This frame joins a robot's elbow pivot to the gear that rolls its forearm. Datum: roll axis x, rearward; z up; the pivot runs along y at x 0, z −75.

- Pivot gear output at y 23: six M4 on a 23 mm circle, 14 mm centring bush, 56 mm gear body outside it. Bearing 42 × 7 from y −40.
- Arm cheeks lie outside y ±42; the arm's box passes 40 mm from the pivot.
- Pivot stop: radius 24.5 to 32.5, tip at y −28; its middle sweeps from 36° to 177°, counted from +x toward +z, and it is 20 mm wide over its pads; 3.1 kN.
- Roll gear seat at x −46: pilot 45, eight M3 on 54. Its 80 mm flange turns at x −63 to −78.
- Roll stop: a dog on that flange, at x −63 to −50, meets a 5 mm pin at x −52.5, z 0, whose tip is at y 34.5.
- Roll motor plate at x −23.5, y 33.1: M3 at z ±21.
- Cover screws M3: (x −69, z ±23) at y ±47; (83, 0) at y ±42.
- Bracket: two M4 at x −60, y ±13, z 47.
- An 11 mm harness follows both axes. Its clamp: M4 at x −19, y −35, z −19.
- Earth screw: M4 at x 64, z −25, on a seat at y 7.
- Peaks 36 N m (pivot), 20 N m (roll); 1,000 a year.

Two axes cross at a right angle, 75 mm apart, and a harness must get from one to the other. A hollow casting does this in one piece: A356, sand-cast over a core, milled from five sides and painted.

The lower lug is 80 mm wide, which leaves 2 mm to each cheek. Its radius of about 37.5 mm clears the arm's box by 2.5 mm; at full fold the lug's straight front flank comes closer, to 1.6 mm. A 6 mm web takes the gear output. The wall on the bearing side is thick enough for a 14 mm deep stop groove.

In front, the lug runs into a round pot. Its 81 mm bore leaves 0.5 mm round the turning flange, and a 6 mm bulkhead at its floor carries the roll gear. The rear cover post crosses the roll axis and bars a straight cutter from behind, so the bulkhead's rear face is milled with a back-facing cutter through the 45 mm bore. The motor stands on two posts behind that bulkhead, so motor and gear share one casting and the belt's centre distance holds.

The rear cover post is far from everything else and carries only covers. A single spine, 12 mm thick, reaches it and leaves the tail open for the harness.

CAD program (CadQuery, mm):

```python
"""Elbow frame."""

import math
import cadquery as cq

ELBOW_OFFSET = 75
J3_LIMITS = (19, 160)
WALL = 4.5
DRAFT = 1.5
STOCK, SKIM = 2, 1.5  # machining stock on large and on small faces
PRESS = 0.01
LEAD_IN = 0.5
SEAT_PLAY = 0.01
SHIM = 0.5  # under an outer ring, picked to leave 0.02 to 0.05 of end play
PITCH = {3: 0.5, 4: 0.7}
CLEARANCE = {3: 3.4, 4: 4.5}
BOSS_R = 4.5
LINK_HALF = 40
LUG_R = 37
LUG_CONTOUR = [(0, -ELBOW_OFFSET, LUG_R), (27, -36, 8), (-55, -37, 8)]
LUG_ROOM = [(0, -ELBOW_OFFSET, LUG_R - WALL), (21, -20, 6), (-22, -20, 6)]
ELBOW_COVER_SCREWS = [(-69, 23, 47), (-69, -23, 47), (83, 0, 42)]
TOP_PAD_X, TOP_PAD_Z, TOP_PAD, TOP_PAD_HOLES = -60, 47, (15, 38), 26
POT_MOUTH, POT_OVAL, POT_BORE_R, POT_FLOOR, POT_R, BULKHEAD = -76, (45, 42.5), 40.5, -49, 41, (-46, -40)
ROLL_STOP_X, ROLL_PIN, ROLL_PIN_TIP = -52.5, (5, 16), 34.5
SPINE, SPINE_HALF = [(31, -31, 4.5), (64, -25, 6), (83, 0, 4), (45, 5, -29)], 6
ELBOW_CLAMP_AT = (-35, -19)
ELBOW_CLAMP_X = -19
ELBOW_CLAMP_SCREW = 4
ELBOW_EARTH_AT, ELBOW_EARTH_SEAT = (64, -25), 7
MOTOR_SCREW, MOTOR_SLOTS = 3, 42
GEAR3_BODY, GEAR3_REACH, GEAR3_SEAT = 56, 26, 49
GEAR3_OUT, GEAR3_OUT_CIRCLE, GEAR3_OUT_SCREW, GEAR3_OUT_COUNT = 34, 23, 4, 6
J3_FACE = GEAR3_SEAT - GEAR3_REACH
WEB = 6
OUTPUT_PIN_CIRCLE = 27
CENTRING_BORE = 14
GEAR4_BODY, GEAR4_CIRCLE, GEAR4_PILOT, GEAR4_SCREW, GEAR4_COUNT = 64, 54, 45, 3, 8
DOG_RADIUS, DOG_ANGLE, DOG_WIDE, DOG_TONGUE, DOG_PAD, DOG_CORNER, DOG_MASTER = 28.5, 106, 8, 8, 7, 1.6, 45
PAD_THICK = 6
PAD_BULGE = 1.4
PAD_OVERRUN = 0.5
DOG_GROOVE = 14
KNUCKLE_WALL = 18
GAUGE_PIN = 4
GAUGE_CIRCLE = 54
GROOVE_PLAY = 0.5
BELT_PITCH = 3
WHEEL, PINION, BELT = 40, 20, 53  # numbers of teeth
BEARING_D, BEARING_WIDE = 42, 7
TAP_RUN_OUT, DRILL_POINT = 3, 0.18  # pitches drilled past a blind thread; height of the point in diameters


def pitch_radius(teeth):
    return teeth * BELT_PITCH / math.tau


def centres(wheel, pinion, belt):
    """The distance between two pulleys at which their belt is taut."""
    free = BELT_PITCH * (belt - (wheel + pinion) / 2)
    return round((free + math.sqrt(free ** 2 - 8 * pitch_radius(wheel - pinion) ** 2)) / 4, 2)


J4_MOTOR_Y, J4_PLATE_X = centres(WHEEL, PINION, BELT), BULKHEAD[0] + 22.5
MOTOR_POSTS = [(J4_MOTOR_Y, side * MOTOR_SLOTS / 2) for side in (1, -1)]


def across(x=0, z=0, side=1, up=0):
    """The workplane whose normal is the line along y through (x, z), raised by up from the arm's middle."""
    return cq.Workplane(cq.Plane((x, side * up, z), (1, 0, 0), (0, side, 0)))


def along(y=0, z=0, side=1, up=0):
    """The workplane whose normal is the line along x through (y, z), raised by up."""
    return cq.Workplane(cq.Plane((side * up, y, z), (0, 1, 0), (side, 0, 0)))


def slope(depth, angle=DRAFT):
    return abs(depth) * math.tan(math.radians(angle))


def polar(radius, angle):
    return radius * math.cos(angle), radius * math.sin(angle)


def contour(plane, circles, inset=0.0):
    """The closed outline round a chain of circles, moved inward by inset."""
    rings = [(x, y, r - inset) for x, y, r in circles]
    pairs = list(zip(rings, rings[1:] + rings[:1]))
    normals = [
        math.atan2(yb - ya, xb - xa) - math.acos((ra - rb) / math.hypot(xb - xa, yb - ya))
        for (xa, ya, ra), (xb, yb, rb) in pairs
    ]

    def on(ring, angle):
        u, v = polar(ring[2], angle)
        return ring[0] + u, ring[1] + v

    outline = plane.moveTo(*on(rings[0], normals[-1]))
    for k, ring in enumerate(rings):
        start, end = normals[k - 1], normals[k]
        turn = (end - start) % math.tau if ring[2] > 0 else -((start - end) % math.tau)
        if k > 0:
            outline = outline.lineTo(*on(ring, start))
        outline = outline.threePointArc(on(ring, start + turn / 2), on(ring, end))
    return outline.close()


def prism(circles, start, end):
    return contour(cq.Workplane("XZ").workplane(offset=start), circles).extrude(end - start)


def drafted(circles, half, inset=0.0):
    """A contour as a cast body that is fullest on the parting y = 0."""
    sections = [
        contour(cq.Workplane("XZ", origin=(0, y, 0)), circles, inset + slope(y)).val()
        for y in (-half, 0, half)
    ]
    return cq.Workplane(obj=cq.Solid.makeLoft(sections, True))


def spun(profile, plane):
    """A profile of (radius, height) corners revolved about the plane's normal, at each point of the workplane."""
    solid = cq.Workplane("XZ").polyline(profile).close().revolve(360, (0, 0, 0), (0, 1, 0)).val()
    return plane.eachpoint(lambda place: solid.moved(place), True)


def rod(radius, start, end, plane, draft=0.0):
    """A round boss along the plane's normal; it has its radius at end and widens by its draft toward start."""
    return spun([(0, start), (radius + slope(end - start, draft), start), (radius, end), (0, end)], plane)


def oval(a, b, plane):
    """An ellipse of half sizes a and b, in four quarters that keep clear of the ellipse's seam."""
    outline = plane.moveTo(a * math.sqrt(0.5), b * math.sqrt(0.5))
    for angle, turn in ((225, 180), (135, 0), (225, 0), (135, 180)):
        outline = outline.ellipseArc(a, b, angle, angle + 90, turn)
    return outline.close()


def bore(plane, d, depth):
    return plane.circle(d / 2).extrude(-depth)


def fitted_bore(plane, d, depth):
    """A bore with a lead-in at its mouth."""
    r = d / 2
    return spun([(0, 0), (r + LEAD_IN, 0), (r, -LEAD_IN), (r, -depth), (0, -depth)], plane)


def blind_hole(plane, d, depth, core, floor):
    """A finished hole over the deeper core hole that was drilled for it."""
    return spun(
        [(0, 0), (d / 2, 0), (d / 2, -depth), (core / 2, -depth), (core / 2, -floor), (0, -floor - DRILL_POINT * core)],
        plane,
    )


def tapped(plane, d, depth):
    return blind_hole(plane, d, depth, d - PITCH[d], depth + TAP_RUN_OUT * PITCH[d])


def dog_groove():
    """The groove for the fork's turns. Its flat ends meet the pads, and leave them room to bulge."""
    turns = [90 - limit for limit in J3_LIMITS]
    face, room = DOG_TONGUE / 2 + PAD_THICK, PAD_BULGE * DOG_PAD / 2
    inner = DOG_RADIUS - DOG_WIDE / 2 - GROOVE_PLAY
    outer = round(math.hypot(DOG_RADIUS + DOG_PAD / 2, face) + GROOVE_PLAY)
    start, end = DOG_ANGLE + min(turns) - PAD_OVERRUN, DOG_ANGLE + max(turns) + PAD_OVERRUN
    beyond = (face - room - 1) / DOG_RADIUS

    def flank():
        return across(0, -ELBOW_OFFSET, -1, LINK_HALF)

    # stop groove
    first, last = math.radians(start) - beyond, math.radians(end) + beyond
    middle, r = (first + last) / 2, (outer - inner) / 2

    def tip(angle, side):
        u, v = polar((inner + outer) / 2, angle)
        return u - side * r * math.sin(angle), v + side * r * math.cos(angle)

    groove = (
        flank()
        .moveTo(*polar(outer, first))
        .threePointArc(polar(outer, middle), polar(outer, last))
        .threePointArc(tip(last, 1), polar(inner, last))
        .threePointArc(polar(inner, middle), polar(inner, first))
        .threePointArc(tip(first, -1), polar(outer, first))
        .close()
        .extrude(-DOG_GROOVE)
    )

    # stop faces
    wide = room + DOG_CORNER
    stops = [
        flank()
        .transformed(rotate=(0, 0, angle))
        .moveTo(DOG_RADIUS, side * (face - wide / 2))
        .rect(2 * room, wide)
        .extrude(-DOG_GROOVE)
        .edges("|Y")
        .fillet(DOG_CORNER)
        for side, angle in ((-1, start), (1, end))
    ]

    # gauge hole
    gauge_at = flank().polarArray(GAUGE_CIRCLE / 2, DOG_ANGLE + 90 + DOG_MASTER, 360, 1)
    return [groove, *stops, blind_hole(gauge_at, GAUGE_PIN, 6, GAUGE_PIN - 0.2, 7)]


def elbow_casting():
    """The J3 lug, the pot of the J4 reducer, and the spine that carries the covers' rear post."""
    casting = (
        drafted(LUG_CONTOUR, LINK_HALF, -slope(LINK_HALF) / 2)
        .union(drafted(SPINE, SPINE_HALF))
        .cut(prism(LUG_ROOM, WEB + SKIM - J3_FACE, LINK_HALF - BEARING_WIDE - 2))
        # the metal under the stop groove
        .union(prism([(0, up - ELBOW_OFFSET, LUG_R - 3) for up in (0, 4)], LINK_HALF - KNUCKLE_WALL, LINK_HALF - 2))
        .union(rod(POT_R, POT_FLOOR, BULKHEAD[1] + SKIM, along()))
        .union(oval(*POT_OVAL, along(up=POT_MOUTH)).extrude(POT_FLOOR + 3.5 - POT_MOUTH))
        .union(rod(ROLL_PIN[0] + 1, ROLL_PIN_TIP, ROLL_PIN_TIP + ROLL_PIN[1], across(ROLL_STOP_X), DRAFT))
        .union(rod(BOSS_R, 1, ELBOW_EARTH_SEAT + SKIM, across(*ELBOW_EARTH_AT), DRAFT))
        .union(
            oval(TOP_PAD[0] / 2, TOP_PAD[1] / 2, cq.Workplane("XY", origin=(TOP_PAD_X, 0, 30)))
            .extrude(TOP_PAD_Z + SKIM - 30)
        )
    )
    for x, z, seat in ELBOW_COVER_SCREWS:
        post = [(0, -seat - SKIM), (BOSS_R, -seat - SKIM), (BOSS_R + slope(seat), 0), (BOSS_R, seat + SKIM), (0, seat + SKIM)]
        casting = casting.union(spun(post, across(x, z)))

    knuckle, near = (0, -ELBOW_OFFSET), (0, -ELBOW_OFFSET, -1)
    return (
        casting
        .union(rod(4, POT_FLOOR + 1, J4_PLATE_X + SKIM, along().pushPoints(MOTOR_POSTS)))
        .union(rod(BOSS_R, POT_FLOOR + 1, ELBOW_CLAMP_X + SKIM, along(*ELBOW_CLAMP_AT)))
        .union(rod(BEARING_D / 2 + WALL, LINK_HALF - 1, LINK_HALF + SKIM, across(*near), 10))
        .cut(rod(POT_BORE_R - SKIM, POT_MOUTH - 1, POT_FLOOR - SKIM, along()))
        .cut(rod(GEAR4_BODY / 2 - 0.5, POT_MOUTH, BULKHEAD[0] - SKIM, along()))
        .cut(rod(GEAR4_PILOT / 2 - STOCK, POT_MOUTH, 0, along()))
        .cut(rod(GEAR3_BODY / 2 + 3, 60, J3_FACE - 0.5, across(*knuckle), DRAFT))
        .union(rod(GEAR3_OUT / 2 + 3, J3_FACE - 1, J3_FACE + SKIM, across(*knuckle), 10))
        .cut(rod(BEARING_D / 2 - 3.5, 0, 60, across(*near)))
    )


def knuckle_features():
    """The web for a reducer's output. Its centring bore and pin hole are cut from the near side, in line with the support bearing."""

    def far(up):
        return across(0, -ELBOW_OFFSET, 1, up)

    def near(up):
        return across(0, -ELBOW_OFFSET, -1, up)

    return [
        # J3 output face and screws
        bore(far(J3_FACE + STOCK), GEAR3_OUT + 10, STOCK),
        bore(far(J3_FACE).polarArray(GEAR3_OUT_CIRCLE / 2, 0, 360, GEAR3_OUT_COUNT), CLEARANCE[GEAR3_OUT_SCREW], WEB + STOCK),
        # bearing boss, the way to the web, and the support bearing seat
        bore(near(LINK_HALF + STOCK), BEARING_D + 12, STOCK),
        bore(near(LINK_HALF), BEARING_D - 3.5, LINK_HALF + J3_FACE - WEB),
        fitted_bore(near(LINK_HALF), BEARING_D + SEAT_PLAY, BEARING_WIDE + SHIM),
        *dog_groove(),
        # J3 centring bore and output pin
        fitted_bore(near(WEB - J3_FACE), CENTRING_BORE, WEB + 0.5),
        bore(near(WEB - J3_FACE).moveTo(0, -OUTPUT_PIN_CIRCLE / 2), 4, WEB),
    ]


def elbow_features():
    def front(x):
        return along(side=-1, up=-x)

    def rear(x):
        return along(up=x)

    def top():
        return cq.Workplane("XY", origin=(TOP_PAD_X, 0, TOP_PAD_Z))

    cover_screws = [(x, z, side, seat) for side in (1, -1) for x, z, seat in ELBOW_COVER_SCREWS]
    return [
        *knuckle_features(),
        # cover posts and screws
        *[bore(across(x, z, side, seat + STOCK), 12, STOCK) for x, z, side, seat in cover_screws],
        *[tapped(across(x, z, side, seat), 3, 7) for x, z, side, seat in cover_screws],
        # earth boss and screw
        bore(across(*ELBOW_EARTH_AT, up=ELBOW_EARTH_SEAT + STOCK), 12, STOCK),
        tapped(across(*ELBOW_EARTH_AT, up=ELBOW_EARTH_SEAT), 4, 8.5),
        # J4 stop pin
        bore(
            across(ROLL_STOP_X, up=ROLL_PIN_TIP + ROLL_PIN[1]),
            ROLL_PIN[0] - 2 * PRESS,
            ROLL_PIN_TIP + ROLL_PIN[1] - POT_BORE_R + STOCK,
        ),
        # J4 flange room, reducer seat and pilot
        bore(front(POT_MOUTH), 2 * POT_BORE_R, POT_FLOOR - POT_MOUTH),
        bore(front(POT_FLOOR), GEAR4_BODY + 2, BULKHEAD[0] - POT_FLOOR),
        fitted_bore(front(BULKHEAD[0]), GEAR4_PILOT, 8),
        # J4 reducer screws and dowel
        bore(front(BULKHEAD[0]).polarArray(GEAR4_CIRCLE / 2, 22.5, 360, GEAR4_COUNT), CLEARANCE[GEAR4_SCREW], 8),
        bore(front(BULKHEAD[0]).moveTo(GEAR4_CIRCLE / 2, 0), GEAR4_SCREW - 2 * PRESS, 8),
        # J4 screw face
        bore(rear(BULKHEAD[1] + 2 * STOCK), GEAR4_CIRCLE + 8, 2 * STOCK),
        # motor posts and motor plate screws
        bore(rear(J4_PLATE_X + STOCK).pushPoints(MOTOR_POSTS), 10, STOCK),
        tapped(rear(J4_PLATE_X).pushPoints(MOTOR_POSTS), MOTOR_SCREW, 7),
        # clamp post and screw
        bore(rear(ELBOW_CLAMP_X + STOCK).moveTo(*ELBOW_CLAMP_AT), 10, STOCK),
        tapped(rear(ELBOW_CLAMP_X).pushPoints([ELBOW_CLAMP_AT]), ELBOW_CLAMP_SCREW, 8.5),
        # accessory pad and holes
        top().rect(20, 42).extrude(30),
        tapped(top().pushPoints([(0, TOP_PAD_HOLES / 2), (0, -TOP_PAD_HOLES / 2)]), 4, 5),
    ]


elbow = elbow_casting()
for feature in elbow_features():
    elbow = elbow.cut(feature, clean=False)

result = elbow
```
